Design the pressure shell of a 50 mm gate valve; 6,000 a year. Datum: pipe axis (x) crossing stem axis (z).
- Pipe flanges: faces at x = ±90, raised 102 mm; four 18 mm holes on 125 mm, straddling the centre lines. Rim outline free. Transport plugs need a 53 mm mouth, 8 mm deep.
- Two seat rings, 66 mm across, 6 mm thick, faces at x = ±20. Behind each, a 52.8 mm tail is rolled out to 55 x 3 mm, starting 2.5 mm past the ring's back.
- Gate: 66 mm across, 40 mm thick over its sealing faces, rises 58 mm. Its ears span y = ±40, x = ±9 and need guiding.
- A wedge foot, 5 x 21 mm, lands at z = -30 with 4 kN. Beside it the discs reach z = -33, but within x = ±9 only -24.
- Bonnet: gasket 98 x 90 mm at z = 81.5, spigot 88.8 mm, reaching 1.4 mm down; M10 bolts at x = ±41, y = ±43.

Water or steam to 225 °C; test 15 bar. The foundry allows one core and no chills.

The shape is hollow, heavy and mostly unmachined, so I cast it in grey iron in sand, parted through both axes with 1° draft. One core forms chamber and bore and is held at the three openings. The chamber's round bottom is 6 mm thick; 15 bar on its 43 mm radius gives 11 MPa.

The pipe flanges are squared to 125 mm across flats to save iron. Guides left as cast stand 2.5 mm clear of the ears, which covers a shifted core. The wedge lands on a ridge across the floor, 8 mm wide so that it freezes with the floor, and milled flat at z = -30.

Each seat pocket is 66.5 mm, leaving the ring room to grow when hot. A 2.5 mm rib stands between pocket and groove for the rolled tail to grip. The top has a 100 mm land outside an 89 mm register, so only the gasket is clamped. Solid corners beside the chamber carry the bolts' load.

The model, in build123d:

```python
"""Body."""

from functools import cache
from math import radians, tan
from build123d import *

DRAFT, FILLET, EDGE, CHAMFER, EDGE_BREAK = 1, 3, 1.5, 0.5, 0.4
SLOPE = tan(radians(DRAFT))
PLAY = 0.1  # how far the step behind a raised face runs past its fillet
BORE, LENGTH = 50, 180
FLANGE_D, FLANGE_FLATS, FLANGE_BACK, FLANGE_FRONT = 160, 125, 70, 88
RAISED_D, PIPE_CIRCLE, PIPE_HOLE = 102, 125, 18
PIPE_HOLE_Y = PIPE_CIRCLE / 2 / 2**0.5
PIPE_HOLE_ENDS = (FLANGE_FRONT - PIPE_HOLE_Y * SLOPE - LENGTH / 2, FLANGE_BACK + PIPE_HOLE_Y * SLOPE - LENGTH / 2)  # from the raised face
SEAM_H = 0.6
PORTS = [Plane.YZ.offset(LENGTH / 2), Plane.ZY.offset(LENGTH / 2)]
NECK_D, NECK_MID_D, NECK_END_D = 68, 71.5, 76
CHEST_X, CHEST_R, CHEST_RISE, CHEST_CROWN, CHEST_CORNER, CHEST_TOP_CORNER = 31, 49, 3, 6, 7, 22
CHEST_AXIS = Axis((0, 0, CHEST_RISE), (1, 0, 0))
TOP_FILLET = 6  # spreads the bolts' load round the chest's corners
WALL, ROOM_X, ROOM_CROWN, ROOM_CORNER = 6, 24, 4.5, 4
TOP_X, TOP_Y, TOP_CORNER, TOP_T, TOP_Z = 107, 110, 11, 14, 65.5
LAND_D, LAND_H = 100, 2
JOINT_Z = TOP_Z + TOP_T + LAND_H
REGISTER_D, REGISTER_DEPTH = 89, 2
SEAT_X = 20
SEAT_L = 6
SEAT_POCKET_D = 66.5
LIP_D = 53
LIP_NECK = 2.5
BEAD_D = 55
BEAD_W = 3
LIP_X, LIP_GROOVE_W = SEAT_X + SEAT_L + LIP_NECK, BEAD_W + 0.5
MOUTH_D, MOUTH_L = 53, 10  # bored for the port caps
GUIDE_GAP, GUIDE_Y, GUIDE_ROOT = 23, 35.5, 8  # as cast, 2.5 clear of the discs' ears and rims
RIDGE_W, RIDGE_Z, RIDGE_SPOT_D = 8, -30, 38  # slim enough to freeze with the floor
BOLT_HOLE = 11
BOLT_X = 41
BOLT_Y = 43
CORNERS = [(1, 1), (-1, 1), (-1, -1), (1, -1)]
BOLTS = [(i * BOLT_X, j * BOLT_Y) for i, j in CORNERS]
SPOT_DEPTH = 1.5
HEAD_SEAT_X = 32.5
HEAD_SEAT_Z = TOP_Z + 1
BOLT_HOLE_ENDS = (-LAND_H - BOLT_Y * SLOPE, HEAD_SEAT_Z - JOINT_Z)  # from the body's land
EAR_Y = 40
UP = (Align.CENTER, Align.CENTER, Align.MIN)
DOWN = (Align.CENTER, Align.CENTER, Align.MAX)


def turned(points):
    """A solid of revolution from its half section in the XZ plane; a third number rounds that corner."""
    with BuildPart() as solid:
        with BuildSketch(Plane.XZ) as half:
            Polygon(*[point[:2] for point in points], align=None)
            for x, z, radius in (point for point in points if len(point) == 3):
                fillet(half.vertices().sort_by_distance((x, z))[0], radius)
        revolve()
    return solid.part


def chamfered_hole(diameter, top, bottom):
    """What is cut away for a through hole between two heights, with both mouths chamfered."""
    r, out = diameter / 2, diameter / 2 + 2 * CHAMFER
    return turned([(0, bottom - CHAMFER), (out, bottom - CHAMFER), (r, bottom + CHAMFER), (r, top - CHAMFER), (out, top + CHAMFER), (0, top + CHAMFER)])


def cast_plate(parting, width, z0, z1, reach, corner):
    """Half a plate with round corners and edges, drafted away from an upright parting plane."""
    with BuildPart() as plate:
        with BuildSketch(parting), Locations((0, (z0 + z1) / 2)):
            Rectangle(width, z1 - z0)
        extrude(amount=reach, taper=DRAFT)
        pull = Axis((0, 0, 0), parting.z_dir)
        fillet(plate.faces().sort_by(pull)[-1].edges().filter_by(Axis.Z), corner)
        fillet([e for f in plate.faces() if abs(f.normal_at().Z) > 0.9 for e in f.edges() if e.center().dot(parting.z_dir) > 1], EDGE)
    return plate.part


def raised_face(diameter, height):
    """A raised face on z = 0, blending upward into its flange."""
    with BuildPart() as land:
        Cylinder(diameter / 2, WALL, align=UP)
        with Locations((0, 0, height + EDGE)):
            Cylinder(diameter / 2 + FILLET + PLAY, FILLET, align=UP)
        fillet(land.edges(Select.NEW), FILLET)
    return land.part


def barrel(half_x, half_y, crown, corner, z=CHEST_RISE):
    """The front half of the chest's section: drafted sides and a crowned end."""
    x, y = half_x - SLOPE * half_y, crown - half_y
    with BuildSketch() as section:
        with BuildLine():
            Polyline((-x, y), (-half_x, 0), (half_x, 0), (x, y))
            ThreePointArc((x, y), (0, -half_y), (-x, y))
        make_face()
        fillet(section.vertices().group_by(Axis.Y)[0], corner)
    return Pos(Z=z) * section.face()


@cache
def body_outside():
    """The body's cast skin, parted through the axes of pipe and stem."""
    with BuildPart() as flange:
        with BuildSketch(Plane.XZ), Locations(((FLANGE_BACK + FLANGE_FRONT) / 2, 0)):
            Rectangle(FLANGE_FRONT - FLANGE_BACK, FLANGE_FLATS)
        extrude(amount=FLANGE_FLATS / 2, taper=DRAFT)
        Cylinder(FLANGE_D / 2, LENGTH, rotation=(0, 90, 0), mode=Mode.INTERSECT)
        fillet([e for f in flange.faces() if abs(f.normal_at().X) > 0.9 for e in f.edges() if e.center().Y < -1], EDGE)
    with BuildPart() as outside:
        front = barrel(CHEST_X, CHEST_R, CHEST_CROWN, CHEST_CORNER)
        revolve(front, CHEST_AXIS, 90)
        loft([front, barrel(CHEST_X, CHEST_R, CHEST_CROWN, CHEST_TOP_CORNER, TOP_Z + TOP_T / 2)], ruled=True)
        add(cast_plate(Plane.XZ, TOP_X, TOP_Z, TOP_Z + TOP_T, TOP_Y / 2, TOP_CORNER))
        fillet([e for e in outside.edges(Select.NEW) if e.center().Y < -1], TOP_FILLET)
        add([flange.part, flange.part.mirror(Plane.YZ)])
        with BuildSketch(Plane.XZ):
            x0, x1 = CHEST_X - WALL, FLANGE_BACK + EDGE
            with BuildLine():
                Polyline((x0, NECK_D / 2), (x0, 0), (x1, 0), (x1, NECK_END_D / 2))
                Spline((x0, NECK_D / 2), ((x0 + x1) / 2, NECK_MID_D / 2), (x1, NECK_END_D / 2))
            make_face()
            mirror(about=Plane.YZ)
        revolve(axis=Axis.X, revolution_arc=180)
        fillet([e for e in outside.edges(Select.NEW) if e.center().Y < -1], FILLET)
        add(outside.part.rotate(Axis.Z, 180))
        add([port * Rot(X=180) * raised_face(RAISED_D, LENGTH / 2 - FLANGE_FRONT + CHAMFER) for port in PORTS])
        add(Pos(Z=JOINT_Z) * Rot(X=180) * raised_face(LAND_D, LAND_H))
        with Locations((0, 0, FLANGE_FLATS / 2)), GridLocations(FLANGE_BACK + FLANGE_FRONT, 0, 2, 1):  # the mould's seam over the flanges
            Box(FLANGE_FRONT - FLANGE_BACK - 2 * EDGE, SEAM_H * 2**0.5, SEAM_H * 2**0.5, rotation=(45, 0, 0))
    return outside.part


@cache
def body_room(past):
    """The cored waterway and chamber, running so far past the three mouths."""
    top = JOINT_Z + past
    with BuildPart() as room:
        front = barrel(ROOM_X, CHEST_R - WALL, ROOM_CROWN, ROOM_CORNER)
        revolve(front, CHEST_AXIS, 180)
        extrude(front + front.rotate(Axis.Z, 180), top - CHEST_RISE, dir=(0, 0, 1))
        # solid corners carry the bolts' load and guide the discs' ears
        with BuildSketch(Plane.XY.offset(-CHEST_R)) as cross:
            with PolarLocations(0, 2):
                Trapezoid(2 * ROOM_X + 1, GUIDE_Y, 90 - DRAFT, align=UP[1:])
            fillet([v for v in cross.vertices() if abs(v.Y) > 1], GUIDE_ROOT)
            with PolarLocations(0, 2):
                Trapezoid(GUIDE_GAP + 2 * EAR_Y * SLOPE, CHEST_R - WALL - CHAMFER, 90 - DRAFT, align=UP[1:])
            fillet([v for v in cross.vertices() if abs(v.Y) > EAR_Y], FILLET - CHAMFER)
            fillet([v for v in cross.vertices() if abs(v.X) < GUIDE_GAP / 2 + 1 and abs(v.Y) < GUIDE_Y + 1], 1)
        extrude(amount=CHEST_R + top + 1, mode=Mode.INTERSECT)
        # the ridge that stops the wedge is a beam across the floor
        with BuildSketch(Plane.XZ), Locations((0, RIDGE_Z + SPOT_DEPTH)):
            Rectangle(RIDGE_W, CHEST_R, align=DOWN[1:])
        extrude(amount=CHEST_R, both=True, mode=Mode.SUBTRACT)
        Cylinder(BORE / 2, LENGTH + 2 * past, rotation=(0, 90, 0))
    return room.part


with BuildPart() as body:
    add(body_outside())
    add(body_room(1), mode=Mode.SUBTRACT)
    Cylinder(LIP_D / 2, 2 * LIP_X, rotation=(0, 90, 0), mode=Mode.SUBTRACT)
    with Locations(*PORTS):
        Hole(MOUTH_D / 2, MOUTH_L)
        with Locations((0, 0, SEAT_X - LENGTH / 2)):
            Cylinder(SEAT_POCKET_D / 2, SEAT_L, align=UP, mode=Mode.SUBTRACT)
        with Locations((0, 0, LIP_X - LENGTH / 2)):
            Cylinder(BEAD_D / 2, LIP_GROOVE_W, align=UP, mode=Mode.SUBTRACT)
        with PolarLocations(PIPE_CIRCLE / 2, 4, 45):
            add(chamfered_hole(PIPE_HOLE, *PIPE_HOLE_ENDS), mode=Mode.SUBTRACT)
    with Locations((0, 0, JOINT_Z)):
        Cylinder(REGISTER_D / 2, REGISTER_DEPTH, align=DOWN, mode=Mode.SUBTRACT)
        with Locations(*BOLTS):
            add(chamfered_hole(BOLT_HOLE, *BOLT_HOLE_ENDS), mode=Mode.SUBTRACT)
    with Locations((0, 0, HEAD_SEAT_Z)), PolarLocations(HEAD_SEAT_X, 2):
        Box(TOP_X / 4, TOP_Y, TOP_FILLET, align=(Align.MIN, Align.CENTER, Align.MAX), mode=Mode.SUBTRACT)
    with Locations((0, 0, RIDGE_Z)):
        Cylinder(RIDGE_SPOT_D / 2, FILLET, align=UP, mode=Mode.SUBTRACT)
    ends, land = body.faces().sort_by(Axis.X), body.faces().sort_by(Axis.Z)[-1]
    chamfer([edge for face in (ends[0], ends[-1], land) for edge in face.edges()], EDGE_BREAK)

result = body.part
```
